In a small dry vacuum pump, each exhaust port is covered by a 0.1 mm steel flapper, 10 mm wide, which needs a stop above it so that it opens far enough for the air but doesn't overbend. The flapper is held by an M3 screw with a 5.7 mm head; the 6 mm port is centred 16 mm from that screw, and the flapper ends 21 mm from it. It opens 24 times a second, the air can push it up with at most 1 bar over the port, and the chamber above leaves 13 mm of height. Two go into each pump, 3,000 a year.

The stop shares the flapper's screw, so it can be a plain strip: stainless steel 304, 1 mm thick and 10 mm wide, laser cut and bent once. At 3,000 a year a stamping die isn't needed.

It lies flat on the flapper for 7 mm past the screw, then rises at 10° to the flapper's end. Over the port's centre the lift is 9 x tan 10° = 1.6 mm. The opening round the port's edge is then π x 6 x 1.6 = 30 mm², slightly more than the port's 28 mm². More lift would bend the flapper further and hardly help the flow.

One bar on the port is 2.8 N. At the edge of the screw head, 13 mm away, that makes 37 N·mm on a section of 1.67 mm³, or 22 MPa, far below the steel's yield.

CAD program (build123d, mm):

```python
"""Restraint."""

from math import radians, tan
from build123d import *

FLAP_W = 10
FLAP_HOLE = 3.2
RESTRAINT_T = 1
RESTRAINT_FLAT = 7
RESTRAINT_ANGLE = 10
RESTRAINT = [(-FLAP_W / 2, RESTRAINT_T / 2), (RESTRAINT_FLAT, RESTRAINT_T / 2), (RESTRAINT_FLAT + 14, RESTRAINT_T / 2 + 14 * tan(radians(RESTRAINT_ANGLE)))]


def folded(middle, width, t):
    """A strip with its width along x, bent along its middle line of (y, z); the inside radius is one thickness."""
    with BuildPart() as p:
        with BuildLine(Plane.YZ) as line:
            FilletPolyline(middle, radius=1.5 * t)
        path = line.wire() if abs(line.wire().center().X) < 1e-6 else Plane.YZ * line.wire()
        with BuildSketch(Plane(path @ 0, x_dir=(1, 0, 0), z_dir=path % 0)):
            Rectangle(width, t)
        sweep(path=path)
    return p.part


with BuildPart() as p:
    add(folded(RESTRAINT, FLAP_W, RESTRAINT_T))
    Hole(FLAP_HOLE / 2)

result = p.part
```
